This body turns on a palletizing robot's base and carries both arm drives. Sizes in mm count from the turning axis at its underside. Below, a reducer with a Ø390 flange and a Ø340 spigot takes twelve M12 on Ø362. A Ø255 gear on it reaches 40 up; its upright motor (spigot Ø114.3, four M12 on Ø200) stands 59 back and 146 right, face 140 up. Cables rise through the middle in a fixed Ø80 sleeve, on which a Ø100 seal keeps the gears' grease in. The shoulder axis lies 240 forward and 355 up. A Ø250 reducer enters from each side and takes sixteen M12 on Ø272, seat faces 400 apart, and the links between them fill 212. A rod pivots 251 behind and 145 above the shoulder, face 206 left; a spring pulls 7.1 kN at 250 above it, face 197 right. This body also carries the links' buffers and, at radius 246 in front, the waist's stop pin. Each arm drive reacts 9,300 N m; the arm tilts this body with 11,000. 200 a year.

Two cheeks on a hollow disc answer this: the disc holds the gears, the cheeks hold the reducers. With so many bosses in different planes I cast it in ductile iron, in sand, which needs only a pattern and cores at this volume.

The cheeks start 150 mm from the middle, clear of the links, and are 40 mm thick. A ring round each reducer is faced at 200. The disc is Ø470 and 80 high, over a Ø270 grease room for the gear. Two ribs, 24 mm thick in the middle and 32 at their ends, tie the cheeks into it.

The left cheek grows a horn for the rod, the right one a post for the spring. Buffer posts and the stop pin's nose are cast on.

Draft is 1.5°, and machined faces have 3 mm of stock. The two ribs, the buffer posts and the curved wall between the cheeks thicken toward the cheeks by the same 1.5°, since straight ones would tear the sand as the core leaves its box. The buffers screw onto the posts' sides, so their seats there are faced, 52 mm apart and square to the threads. These sides have only 2 mm of stock, because the right cheek is too narrow behind its post for more. Sharp inside corners at the feet of the cheeks and ribs could start a crack, as the arm's 11,000 N m pass through them into the disc. The program rounds inside corners to 4 mm only above a height of 161; below it, the casting drawing's general note, R4, has the patternmaker round them in the pattern and core boxes, and the first casting is checked for it with a radius gauge. The waist motor's bore is cut with the spindle clocked in on the reducer's, because that distance sets the gears' 157.5 mm centres.

The part in CadQuery (millimetres):

```python
"""Turret. Its front looks toward -X; the near cheek is the left one, at -Y, and the far cheek the right one."""

import math
import cadquery as cq


def polar(r, angle, about=(0, 0)):
    return (about[0] + r * math.cos(math.radians(angle)), about[1] + r * math.sin(math.radians(angle)))


def ring(pcd, count, start=0, about=(0, 0)):
    return [polar(pcd / 2, start + 360 * k / count, about) for k in range(count)]


def corners(across, along, about=(0, 0)):
    return [(about[0] + i * across / 2, about[1] + j * along / 2) for i, j in ((1, 1), (-1, 1), (-1, -1), (1, -1))]


XY, XZ, YZ = (cq.Location(plane) for plane in (cq.Plane.XY(), cq.Plane.XZ(), cq.Plane.YZ()))
DRAFT, BLEND = 1.5, 4  # of all sand castings
STOCK = 3  # machining stock on cast faces
LEAD_IN = 0.8  # chamfer of seats, spigots and shaft ends
MILLED = 0.07  # a register that is milled round a bought spigot is drawn at the middle of H9
CENTRE = [(0, 0)]
PITCH = {3: 0.5, 4: 0.7, 5: 0.8, 6: 1, 8: 1.25, 10: 1.5, 12: 1.75, 16: 2, 20: 2.5}
TAP_DRILL = {3: 2.5, 4: 3.3, 5: 4.2, 6: 5, 8: 6.8, 10: 8.5, 12: 10.2, 16: 14, 20: 17.5}
CLAMP_HOLE = 7  # for the screws that hold a casting on the machine's table
GAUGE = 14
SHOULDER = (-240, 355)  # from the waist axis and the turret's underside
REAR_LEVER, REAR_LEVER_ANGLE = 290, 30
ANCHOR_HEIGHT = 250
HORN_PIN = polar(REAR_LEVER, REAR_LEVER_ANGLE, SHOULDER)
ANCHOR = polar(ANCHOR_HEIGHT, 90, SHOULDER)
STOP_RADIUS = 246
STOP_PIN_TAPER = 120
STOP_PIN_SHANK = (50, 70)
STOP_PIN_TOP = STOP_PIN_TAPER + STOP_PIN_SHANK[1]
WAIST_GAUGE = (220, -30)
BUNDLE_RISE = 42
MAIN_MOTOR = dict(spigot=114.3, pcd=200)
WAIST_REDUCER = dict(flange=(390, 24), body=340, spigot=10, screws=ring(362, 12, 23))
MAIN_REDUCER = dict(body=250, screws=ring(272, 16, 11.25))
WAIST_REGISTER, MAIN_REGISTER = [reducer["body"] + MILLED for reducer in (WAIST_REDUCER, MAIN_REDUCER)]
MOTOR_REGISTER = MAIN_MOTOR["spigot"] + MILLED
MOTOR_GROOVE = (2.05, 1.15)
MODULE = 2.5
GEAR_TEETH = 100
PINION_TEETH = 26
GEAR_CENTRES = MODULE * (GEAR_TEETH + PINION_TEETH) / 2
WAIST_MOTOR_ANGLE, WAIST_MOTOR_SEAT = 68, 140
WAIST_MOTOR_AT = polar(GEAR_CENTRES, WAIST_MOTOR_ANGLE)
WAIST_MOTOR_SCREWS = ring(MAIN_MOTOR["pcd"], 4, 45, WAIST_MOTOR_AT)
SLEEVE = 80
SLEEVE_SEAL = (80, 100, 10)
CHEEK_INNER, CHEEK_OUTER, CHEEK_EDGE, REDUCER_FACE = 150, 190, 28, 200
CHEEK_RING = 156
CHEEK_FRONT = [(*SHOULDER, CHEEK_RING), (-594, 150, -250), (-225, 138, 110)]
NEAR_CHEEK = [(-17, 63, 35), (58, 420, -40), (*HORN_PIN, 48), (-110, 566, -85), *CHEEK_FRONT]
FAR_CHEEK = [(-100, 60, 38), (60, 250, -155), (*SHOULDER, CHEEK_RING), (-150, 560, -55), (*ANCHOR, 38), (-330, 560, -55), *CHEEK_FRONT]
HORN_OUTLINE = [(*HORN_PIN, 45), (-78, 458, 16)]
CABLE_PORT, CABLE_PORT_AT = 64, (SHOULDER[0], SHOULDER[1] - 194)
BELLY, BELLY_WALL = (*CHEEK_FRONT[2][:2], 104), 22
FLOOR_RIBS, FLOOR_RIB, RIB_CLAMP, RIB_SHOULDER = (-120, -200), 24, 131, 135  # two ribs tie the cheeks into the disc, and carry the cables of their motors beside the lugs' path
FLOOR_RIB_OUTLINE = [(side * y, z) for side in (1, -1) for y, z in [(152, 40), (152, RIB_SHOULDER + 0.4), (112, RIB_SHOULDER - 0.7), (70, 100), (1, 98)][::side]]  # the tops are drafted too
PIN_BOSS, PIN_BOSS_TOP = 96, STOP_PIN_TOP + 3
PIN_ROOM, PIN_ROOM_ROWS = 60, [(0, 110), (90, 62), (STOP_PIN_TAPER, 62)]  # the stop pin bends in it; level and width
CLAMP_POST, TURRET_CLAMP_LEVEL = (26, 30), 118
POST_ANGLES, POST_SPANS, POST_THICKNESS, POST_END = {1: -15, -1: 90}, {1: (144, 215), -1: (130, 215)}, 52, 52
POST_BUFFER = (63, 63, 12, 24)
POST_STOCK = 2  # on the posts' sides; the far cheek is too narrow there for more
BUFFER_RADII = {1: 175, -1: 161}
BUFFER_LEVEL = 83
GAUGE_RADIUS = 195
DISC_PROFILE = [(0, 2), (235, 2), (235, 10), (224, 36), (204, 45), (166, 45), (157, 54), (153, 72), (143, 80), (0, 80)]
GEAR_ROOM, GEAR_ROOF, PINION_ROOM = 270, 58, 80
MOTOR_BOSS, MOTOR_BOSS_ROOM = 232, 168
NOSE_OUTLINE, NOSE_UNDERSIDE, NOSE_TOP = [(-STOP_RADIUS, 26, 40), (-STOP_RADIUS, -26, 40), (-150, 0, 70)], 2, 66
ANCHOR_FACE = -197
TURRET_CLAMPS = [polar(210, a) for a in (-75, 15, 110)]
TURRET_PORTS = [polar(110, a) for a in (-20, -110)]
TURRET_TOP = DISC_PROFILE[-1][1]
PIN_SPIGOT = 18
PIN_FOOT, ANCHOR_SPIGOT = 56, 35  # a link pin stands on the floor of its seat, the balancer's pin on its collar
REAR_ROD_FACE = 206
PIN_SPOT = 100  # the face round a pin


def belt(wheels, z=0, inset=0):
    """The outline at z that runs anticlockwise round circles (x, y, r), and hollow past those with r < 0."""
    wheels = [(x, y, r - inset) for x, y, r in wheels]
    plane = cq.Workplane("XY", origin=(0, 0, z))
    if len(wheels) == 1:
        x, y, r = wheels[0]
        return plane.moveTo(x, y).circle(r).val()
    spans = []
    for (x0, y0, r0), (x1, y1, r1) in zip(wheels, wheels[1:] + wheels[:1]):
        way = math.atan2(y1 - y0, x1 - x0) + math.asin((r0 - r1) / math.hypot(x1 - x0, y1 - y0))
        out = (math.sin(way), -math.cos(way))
        spans.append(((x0 + out[0] * r0, y0 + out[1] * r0), (x1 + out[0] * r1, y1 + out[1] * r1)))
    outline = plane.moveTo(*spans[0][0])
    for (_, end), (after, _) in zip(spans, spans[1:] + spans[:1]):
        outline = outline.lineTo(*end).tangentArcPoint(after, relative=False)
    return outline.wire().val()


def disc(at, d):
    return [(*at, d / 2)]


def oblong(size, r, at=(0, 0)):
    return [(*p, r) for p in corners(size[0] - 2 * r, size[1] - 2 * r, at)]


def slab(wheels, low, high, parting, edge=4, frame=XY):
    """A cast shape from low to high: widest at the parting, drafted both ways, its edges rounded."""
    levels = sorted({low, high, parting})
    lean = math.tan(math.radians(DRAFT))
    cast = cq.Workplane(obj=cq.Solid.makeLoft([belt(wheels, z, abs(z - parting) * lean) for z in levels], True))
    if edge:
        rims = [rim for rim, end in (("<Z", levels[0]), (">Z", levels[-1])) if end != parting]
        cast = cast.edges(" or ".join(rims)).fillet(edge)
    return cq.Workplane(obj=cast.val().moved(frame))


def blend(casting, level):
    """Fillets the sharp inside corners of a casting above a level."""
    body = casting.val()

    def hollow(edge):
        at = edge.positionAt(0.5)
        if at.z <= level:
            return False
        faces = edge.ancestors(body, "Face").Faces()
        if len(faces) != 2:
            return False
        first, second = (face.normalAt(at) for face in faces)
        return first.dot(second) < 0.95 and body.isInside(at + (first - second).normalized() * 0.3)

    return casting.edges().filter(hollow).fillet(BLEND)


def turned(profile):
    """The solid that a profile (r, z) sweeps about z."""
    return cq.Workplane("XZ").polyline(profile).close().revolve(360, (0, 0, 0), (0, 1, 0))


def cutter(profile, points, z, side, frame):
    """A turned shape at each point of the face at z, which looks toward side."""
    tool = turned([(r, side * h) for r, h in profile]).val()
    return cq.Workplane("XY").newObject([tool.moved(frame * cq.Location((*p, z))) for p in points])


def skim(points, z, d, side=1, frame=XY):
    """The casting's stock on a round face."""
    return cutter([(0, 0), (d / 2, 0), (d / 2, 2 * STOCK), (0, 2 * STOCK)], points, z, side, frame)


def drill(points, z, d, depth, side=1, frame=XY):
    return cutter([(0, 0), (d / 2, 0), (d / 2, -depth), (0, -depth)], points, z, side, frame)


def seat(points, z, d, depth, side=1, frame=XY):
    """A fitted bore with its lead-in."""
    return cutter([(0, 0), (d / 2 + LEAD_IN, 0), (d / 2, -LEAD_IN), (d / 2, -depth), (0, -depth)], points, z, side, frame)


def tap(points, z, m, depth, side=1, frame=XY):
    """A blind thread, drilled three pitches deeper."""
    core, end = TAP_DRILL[m] / 2, -depth - 3 * PITCH[m]
    return cutter([(0, 0), (m / 2, 0), (m / 2, -depth), (core, -depth), (core, end), (0, end)], points, z, side, frame)


def post_frame(side):
    """x runs outward along the stop post of the near (1) or far (-1) cheek."""
    return XZ * cq.Location((*SHOULDER, 0), (0, 0, 1), POST_ANGLES[side])


def flared(low, high):
    """The outline (across, y) of a wall between the cheeks: from low to high in the middle, and drafted thicker toward them."""
    end = CHEEK_INNER + 4
    lean = end * math.tan(math.radians(DRAFT))
    return [(low, 0), (low - lean, -end), (high + lean, -end), (high, 0), (high + lean, end), (low - lean, end)]


def turret_room():
    """The grease room of the waist gears."""
    gears = turned([
        (0, -40), (GEAR_ROOM / 2 + 32, -40), (GEAR_ROOM / 2 + 32, 8), (GEAR_ROOM / 2, 8),
        (GEAR_ROOM / 2, GEAR_ROOF - 8), (GEAR_ROOM / 2 - 8, GEAR_ROOF),
        (SLEEVE / 2 + 4, GEAR_ROOF), (SLEEVE / 2 + 4, 110), (0, 110),
    ])
    bore, roof = MAIN_MOTOR["spigot"] / 2 - STOCK, WAIST_MOTOR_SEAT - 26
    pinion = turned([
        (0, 9), (PINION_ROOM / 2 - 4, 9), (PINION_ROOM / 2, 9 + 4), (PINION_ROOM / 2, 40),
        (MOTOR_BOSS_ROOM / 2 - 8, 40), (MOTOR_BOSS_ROOM / 2, 40 + 8),
        (MOTOR_BOSS_ROOM / 2, roof - 8), (MOTOR_BOSS_ROOM / 2 - 8, roof),
        (bore, roof), (bore, WAIST_MOTOR_SEAT + 40), (0, WAIST_MOTOR_SEAT + 40),
    ])
    return gears.union(pinion.translate((*WAIST_MOTOR_AT, 0)))


def turret_casting():
    turret = (
        turned(DISC_PROFILE)
        .union(slab(disc((0, 0), WAIST_REDUCER["flange"][0] + 6), -STOCK, 4, 4, 0))
        .union(slab(NOSE_OUTLINE, NOSE_UNDERSIDE, NOSE_TOP, NOSE_UNDERSIDE, 10))
        .union(slab(disc(WAIST_MOTOR_AT, MOTOR_BOSS), 4, WAIST_MOTOR_SEAT - 4, 20, 8))
    )
    for at in WAIST_MOTOR_SCREWS:
        turret = turret.union(slab(disc(at, 30), WAIST_MOTOR_SEAT - 12, WAIST_MOTOR_SEAT + STOCK, WAIST_MOTOR_SEAT - 12, 0))
    turret = turret.union(slab(disc(WAIST_MOTOR_AT, 176), WAIST_MOTOR_SEAT - 12, WAIST_MOTOR_SEAT + STOCK, WAIST_MOTOR_SEAT - 12, 0))

    belly_plane = cq.Workplane("YZ", origin=(BELLY[0], 0, 0))
    belly_front = belly_plane.polyline([(y, z) for z, y in flared(0, BELLY[1])]).close().extrude(-2 * BELLY[2])
    belly_floor = (
        cq.Workplane("YZ", origin=(BELLY[0], 0, 0))
        .polyline([(y, z) for z, y in flared(BELLY[1] - BELLY[2], BELLY[1] - BELLY[2] + BELLY_WALL)])
        .close()
        .extrude(80)
    )
    belly = (
        turned(flared(BELLY[2] - BELLY_WALL, BELLY[2]))
        .rotate((0, 0, 0), (1, 0, 0), 90)
        .translate((BELLY[0], 0, BELLY[1]))
        .intersect(belly_front)
        .union(belly_floor)
    )
    turret = turret.union(belly)

    rib_outline = cq.Workplane("YZ", origin=(-FLOOR_RIB, 0, 0)).polyline(FLOOR_RIB_OUTLINE).close().extrude(2 * FLOOR_RIB)
    rib = (
        cq.Workplane("XY")
        .polyline(flared(-FLOOR_RIB / 2, FLOOR_RIB / 2))
        .close()
        .extrude(RIB_SHOULDER + STOCK)
        .intersect(rib_outline)
    )
    for x in FLOOR_RIBS:
        turret = turret.union(rib.translate((x, 0, 0)))

    turret = turret.union(slab(disc((-STOP_RADIUS, 0), PIN_BOSS), NOSE_TOP - 4, PIN_BOSS_TOP, NOSE_TOP - 4, 6))
    clamp_post = oblong(CLAMP_POST, 6, (BUNDLE_RISE + CLAMP_POST[0] / 2, 0))
    turret = turret.union(slab(clamp_post, TURRET_TOP - 2, TURRET_CLAMP_LEVEL + 16, TURRET_CLAMP_LEVEL + 16, 0))

    for side, outline in ((1, NEAR_CHEEK), (-1, FAR_CHEEK)):
        inner = side * CHEEK_INNER
        foot, (start, end) = CHEEK_INNER + 2, POST_SPANS[side]
        lean = (foot - POST_END) * math.tan(math.radians(DRAFT))
        post = oblong((end - start + 2 * lean, POST_THICKNESS + 2 * (POST_STOCK + lean)), 8, ((start + end) / 2, 0))
        turret = (
            turret
            .union(slab(outline, inner, side * CHEEK_OUTER, inner, CHEEK_EDGE, XZ))
            .union(slab(disc(SHOULDER, 2 * CHEEK_RING - 6), inner, side * (REDUCER_FACE + STOCK), inner, 2, XZ))
            .union(slab(post, side * POST_END, side * foot, side * foot, 0, post_frame(side)))
        )

    pin_room = cq.Solid.makeLoft([belt(oblong((PIN_ROOM, width), PIN_ROOM / 2 - 2, (-STOP_RADIUS, 0)), z) for z, width in PIN_ROOM_ROWS], True)
    turret = (
        turret
        .union(slab(HORN_OUTLINE, CHEEK_INNER, REAR_ROD_FACE - 4, CHEEK_INNER, 8, XZ))
        .union(slab(disc(HORN_PIN, 70), CHEEK_OUTER, REAR_ROD_FACE + STOCK, CHEEK_OUTER, 0, XZ))
        .union(slab(disc(ANCHOR, 66), ANCHOR_FACE - STOCK, -CHEEK_INNER, -CHEEK_INNER, 2, XZ))
        .cut(turret_room())
        .cut(cq.Workplane(obj=pin_room))
        .cut(drill([(-STOP_RADIUS, 0)], PIN_BOSS_TOP, STOP_PIN_SHANK[0] - 3 * STOCK, PIN_BOSS_TOP - STOP_PIN_TAPER))
    )
    flare = 60 * math.tan(math.radians(2 * DRAFT))
    for side in (1, -1):
        for at, d in ((SHOULDER, MAIN_REDUCER["body"] - 4 * STOCK), (CABLE_PORT_AT, CABLE_PORT - 4 * STOCK)):
            turret = turret.cut(cutter([(0, 0), (d / 2, 0), (d / 2 + flare, 60), (0, 60)], [at], side * CHEEK_INNER, side, XZ))
    return blend(turret, CABLE_PORT_AT[1])  # lower down, pattern and core boxes round the inside corners to BLEND, by the drawing's general note


turret = (
    turret_casting()
    .cut(skim(CENTRE, 0, WAIST_REDUCER["flange"][0] + 12, side=-1))
    .cut(seat(CENTRE, 0, WAIST_REGISTER, WAIST_REDUCER["spigot"] + 1, side=-1))
    .cut(tap(WAIST_REDUCER["screws"], 0, 12, 24, side=-1))
    .cut(seat(CENTRE, GEAR_ROOF, SLEEVE_SEAL[1], SLEEVE_SEAL[2] + 1, side=-1))
    .cut(drill([(-STOP_RADIUS, 0)], PIN_BOSS_TOP, STOP_PIN_SHANK[0], PIN_BOSS_TOP - STOP_PIN_TAPER))
    .cut(drill([polar(*WAIST_GAUGE)], 50, GAUGE, 55))
    .cut(drill([polar(GAUGE_RADIUS, POST_ANGLES[-1], SHOULDER)], -CHEEK_OUTER, GAUGE, CHEEK_OUTER - POST_END, -1, XZ))
    .cut(drill([(0, TURRET_CLAMP_LEVEL)], BUNDLE_RISE - 1, 8, CLAMP_POST[0] + 2, -1, YZ))
    .cut(skim([WAIST_MOTOR_AT], WAIST_MOTOR_SEAT, MOTOR_BOSS + 4))
    .cut(drill([WAIST_MOTOR_AT], WAIST_MOTOR_SEAT, MOTOR_REGISTER, 28))
    .cut(drill([WAIST_MOTOR_AT], WAIST_MOTOR_SEAT, MAIN_MOTOR["spigot"] + 2 * MOTOR_GROOVE[0], MOTOR_GROOVE[1]))
    .cut(drill(TURRET_PORTS, TURRET_TOP, 10, TURRET_TOP - GEAR_ROOF))
    .cut(tap(WAIST_MOTOR_SCREWS, WAIST_MOTOR_SEAT, 12, 20))
    .cut(drill(TURRET_CLAMPS, 50, CLAMP_HOLE, 55))
)

for side in (1, -1):
    reducer_screws = [(SHOULDER[0] + x, SHOULDER[1] + y) for x, y in MAIN_REDUCER["screws"]]
    turret = (
        turret
        .cut(skim([SHOULDER], side * REDUCER_FACE, 2 * CHEEK_RING, side, XZ))
        .cut(seat([SHOULDER], side * REDUCER_FACE, MAIN_REGISTER, REDUCER_FACE - CHEEK_INNER, side, XZ))
        .cut(tap(reducer_screws, side * REDUCER_FACE, 12, 26, side, XZ))
    )
    flat = cq.Workplane("XY").box(120, 20, POST_BUFFER[0] + 20).edges("|X").fillet(8).val()
    for face in (1, -1):  # the buffers' seats, milled by a cutter that lies along the post
        at = cq.Location((BUFFER_RADII[side], face * (POST_THICKNESS / 2 + 10), side * BUFFER_LEVEL))
        turret = turret.cut(cq.Workplane(obj=flat.moved(post_frame(side) * at)))
    buffer_seat = post_frame(side) * cq.Location((BUFFER_RADII[side], -POST_THICKNESS / 2, side * BUFFER_LEVEL), (1, 0, 0), 90)
    turret = (
        turret
        .cut(drill(CENTRE, 0, POST_BUFFER[2], POST_THICKNESS, frame=buffer_seat))
        .cut(drill([CABLE_PORT_AT], side * CHEEK_OUTER, CABLE_PORT, CHEEK_OUTER - CHEEK_INNER, side, XZ))
        .cut(tap([(x, side * RIB_CLAMP) for x in FLOOR_RIBS], RIB_SHOULDER, 8, 14))
    )

# the faces, bores and through threads that take the link pin and the balancer's pin
turret = (
    turret
    .cut(skim([HORN_PIN], REAR_ROD_FACE, PIN_SPOT, 1, XZ))
    .cut(seat([HORN_PIN], REAR_ROD_FACE, PIN_FOOT, PIN_SPIGOT, 1, XZ))
    .cut(drill([HORN_PIN], REAR_ROD_FACE, 12, REAR_ROD_FACE - CHEEK_INNER, 1, XZ))
    .cut(skim([ANCHOR], ANCHOR_FACE, PIN_SPOT, -1, XZ))
    .cut(seat([ANCHOR], ANCHOR_FACE, ANCHOR_SPIGOT, PIN_SPIGOT + 1, -1, XZ))
    .cut(drill([ANCHOR], ANCHOR_FACE, 10, -ANCHOR_FACE - CHEEK_INNER, -1, XZ))
)

result = turret
```
